Inside a small robot, a holder for four AAA cells must sit above the controller, and this part carries it. Take the holder's flat back as z = 0, with z running toward the controller. The holder is 53 x 49 mm, centred on (0, 24.5), with holes for 2.2 x 6.5 mm screws at (0, 13) and (0, 36); its floor is 1.5 mm thick. Support is available on the controller at (±15, 5), z = 20.4, and on posts at (±23, 35), z = 22. All four places have M3 threads from z = 22 to 26. A 43 x 18 mm module centred on (0, 20) stays beyond z = 6, except its USB socket (z = 5.3, x below -14) and a six-pin header at (19, 20) that rises to z = 0.8. Two 1.2 mm battery leads start at lugs at x = 28 and must run forward, kept apart from those lugs. Pressing in a cell adds 30 N. Yearly need: 200.

Four supports at two heights call for a flat deck with legs, printed in PETG with the holder side on the bed and the legs upward.

The deck is 2.4 mm thick. With 30 N in the middle of the 38 mm clear span between the rear legs, the moment is 285 N mm. A cell at the rear edge loads about half of the 41 mm net width, which gives some 14 MPa.

The legs are 8 mm round, 20.4 and 22 mm high from the holder's face. M3 x 25 countersunk screws run right through them into the threads and keep the printed layers in compression. Their heads sit 1 mm below the surface, so the holder lies flat.

Two bosses, 5.6 mm high with 1.9 mm pilots, give the holder's screws their 5 mm of grip. A 5.5 x 8.5 mm window lets the header's pins through.

The leads press into two keyhole cleats at x = 25 on the far face, so the deck itself lies between them and the lugs.

The model, in FreeCAD:

```python
"""Battery deck. z = 0 carries the holder; the front legs stand on the controller, the rear ones on the plate's posts."""

import math

import FreeCAD as App
import Part
from FreeCAD import Vector

M3_CLEAR = 3.4
DRUM_H = 40
BOSS_D = 8
POST_H = 5
BATTERY_CORE_D = 1.2
CLEAT_W, CLEAT_T, CLEAT_H, CLEAT_PLAY = 6, 3, 5.5, 0.2
BOARD_T = 1.6
BOARD_Z = DRUM_H - POST_H
FRONT_LEGS = ((-15, 5), (15, 5))
REAR_LEGS = ((-23, 35), (23, 35))
NANO_AT = (0, 20)
NANO_PINS = 15
NANO_PITCH = 2.54
ICSP_X = NANO_PINS * NANO_PITCH / 2  # the Nano's upright 2 x 3 header, at the end away from the USB socket
DECK_Z, DECK_T, DECK_EDGE, DECK_TAIL = 13, 2.4, 5, (17, 40)
DECK_BOSS_D, DECK_BOSS_H, DECK_PILOT = 5.5, 5.6, 1.9
CSK_D = 6.72
CSK_SUNK = 1
ICSP_WINDOW = (5.5, 8.5)
DECK_CLEAT_X, DECK_CLEAT_YS = 25, (6.5, 26)
HOLDER_Y = 24.5
CELL_PITCH = 11.5
HOLDER_SCREWS = ((0, -CELL_PITCH), (0, CELL_PITCH))


def cleat_outline(core_d):
    """A keyhole for two cores side by side; they are pressed in one at a time, through the slit toward +z."""
    r = core_d + CLEAT_PLAY
    slit = core_d / 2
    neck = math.sqrt(r**2 - slit**2)
    w, h = CLEAT_W / 2, CLEAT_H / 2
    points = [
        Vector(x, 0, z)
        for x, z in ((slit, neck), (slit, h), (w, h), (w, -h), (-w, -h), (-w, h), (-slit, h), (-slit, neck))
    ]
    edges = [Part.LineSegment(a, b).toShape() for a, b in zip(points, points[1:])]
    edges.append(Part.Arc(points[-1], Vector(0, 0, -r), points[0]).toShape())
    return Part.Face(Part.Wire(edges))


tail_x, tail_y = DECK_TAIL
corners = [
    FRONT_LEGS[0],
    (REAR_LEGS[1][0], FRONT_LEGS[1][1]),
    REAR_LEGS[1],
    (tail_x, tail_y),
    (-tail_x, tail_y),
    REAR_LEGS[0],
]
outline = Part.makePolygon([Vector(x, y, 0) for x, y in corners + corners[:1]])
deck = Part.Face(outline.makeOffset2D(DECK_EDGE)).extrude(Vector(0, 0, DECK_T))

window_w, window_l = ICSP_WINDOW
window = Part.makeBox(window_w, window_l, DECK_T, Vector(ICSP_X - window_w / 2, NANO_AT[1] - window_l / 2, 0))
window = window.makeFillet(1, [e for e in window.Edges if e.BoundBox.ZLength > DECK_T / 2])
deck = deck.cut(window)

added = []
# The battery lead runs in cleats on this side, so that the deck lies between it and the holder's lugs
for y in DECK_CLEAT_YS:
    cleat = cleat_outline(BATTERY_CORE_D).extrude(Vector(0, CLEAT_T, 0))
    added.append(cleat.translated(Vector(DECK_CLEAT_X, y - CLEAT_T / 2, DECK_T + CLEAT_H / 2)))
for x, y in FRONT_LEGS:
    added.append(Part.makeCylinder(BOSS_D / 2, BOARD_Z - BOARD_T - DECK_Z, Vector(x, y, 0)))
for x, y in REAR_LEGS:
    added.append(Part.makeCylinder(BOSS_D / 2, BOARD_Z - DECK_Z, Vector(x, y, 0)))
for x, y in HOLDER_SCREWS:
    added.append(Part.makeCylinder(DECK_BOSS_D / 2, DECK_BOSS_H, Vector(x, HOLDER_Y + y, 0)))
deck = deck.multiFuse(added).removeSplitter()

for x, y in HOLDER_SCREWS:
    deck = deck.cut(Part.makeCylinder(DECK_PILOT / 2, DECK_BOSS_H + 2, Vector(x, HOLDER_Y + y, -1)))
for x, y in FRONT_LEGS + REAR_LEGS:
    deck = deck.cut(Part.makeCylinder(M3_CLEAR / 2, DRUM_H, Vector(x, y, -1)))
    deck = deck.cut(Part.makeCylinder(CSK_D / 2, CSK_SUNK + 1, Vector(x, y, -1)))
    deck = deck.cut(Part.makeCone(CSK_D / 2, M3_CLEAR / 2, (CSK_D - M3_CLEAR) / 2, Vector(x, y, CSK_SUNK)))

result = deck.removeSplitter()
Part.show(result)
```
